The control box of a greenhouse machine needs its top closed. Back and side walls come as one folded shell of 1.2 mm mild steel, 350 mm wide and 150 mm deep outside, with 1.2 mm inside bend radii. The side walls end at the front in lips turned 16 mm inward.

The door's soft seal presses on the front face in a band 4 to 14 mm from the box's outer edge, all the way round. The top must continue that face. Spray falls on it daily and the box has to reach IP54. The whole shell is painted after joining. 300 boxes a year.

The top is one laser-cut sheet of 1.2 mm DC01, the same as the shell, so it welds evenly and takes the same powder coat. It fits between the side walls at 347.6 mm wide and against the inside of the back. Its rear corners are rounded to 1.2 mm to follow the shell's bends.

At the front a single bend turns a 16 mm lip down. The seal reaches 14 mm in from the edge, so 2 mm of lip is left beyond it. The lip is 317.6 mm long, which leaves 0.2 mm to the side lips at each end; the weld closes that gap and is dressed flush for the seal.

There are no holes, because any opening here would face the spray. So the sheet runs on 1.2 mm past the bend line at both ends of the lip, to 148.8 mm from the back's outer face, where it meets the side lips' inner faces. A sheet that stops at the bend line leaves a slot 1.2 mm wide and about 15 mm long at each front corner, as wide as the sheet is thick and too wide to count on the weld to close, and the box misses IP54. These front corners are rounded to 1.2 mm too. A 0.2 mm slit to the bend line parts them from the lip, and the weld closes it together with the gap at the lip's end.

The model, in CadQuery:

```python
"""Box roof, drawn upside down: z = 0 is its outer face and the lip points up. y runs forward from the outer face of the box's back."""

import math

import cadquery as cq

BOX_W = 350
BOX_DEEP = 150
BOX_T = 1.2
BOX_BEND_R = 1.2
BOX_LIP = 16
BOX_GAP = 0.2


def block(xs, ys, zs):
    return cq.Workplane("XY").box(
        xs[1] - xs[0], ys[1] - ys[0], zs[1] - zs[0], centered=False
    ).translate((xs[0], ys[0], zs[0]))


def flange(corner, width, height, t, r):
    """A square bend and its leg. corner: a workplane at the sharp outer corner, x pointing out of the sheet's edge and y along the leg."""
    bend = r + t
    c = math.sqrt(0.5)
    return (
        corner.moveTo(-bend, 0)
        .threePointArc((-bend + bend * c, bend - bend * c), (0, bend))
        .lineTo(0, height)
        .lineTo(-t, height)
        .lineTo(-t, bend)
        .threePointArc((-bend + r * c, bend - r * c), (-bend, t))
        .close()
        .extrude(width / 2, both=True)
    )


bend = BOX_BEND_R + BOX_T
part = (
    block((BOX_T - BOX_W / 2, BOX_W / 2 - BOX_T), (BOX_T, BOX_DEEP - BOX_T), (0, BOX_T))  # up to the side lips' inner faces
    .edges("|Z")
    .fillet(BOX_BEND_R)
    .cut(block((BOX_LIP - BOX_W / 2, BOX_W / 2 - BOX_LIP), (BOX_DEEP - bend, BOX_DEEP), (0, BOX_T)))  # room for the lip's bend and a slit at each end
    .union(
        flange(
            cq.Workplane("YZ", origin=(0, BOX_DEEP, 0)),
            BOX_W - 2 * (BOX_LIP + BOX_GAP),
            BOX_LIP,
            BOX_T,
            BOX_BEND_R,
        )
    )
)

result = part
```
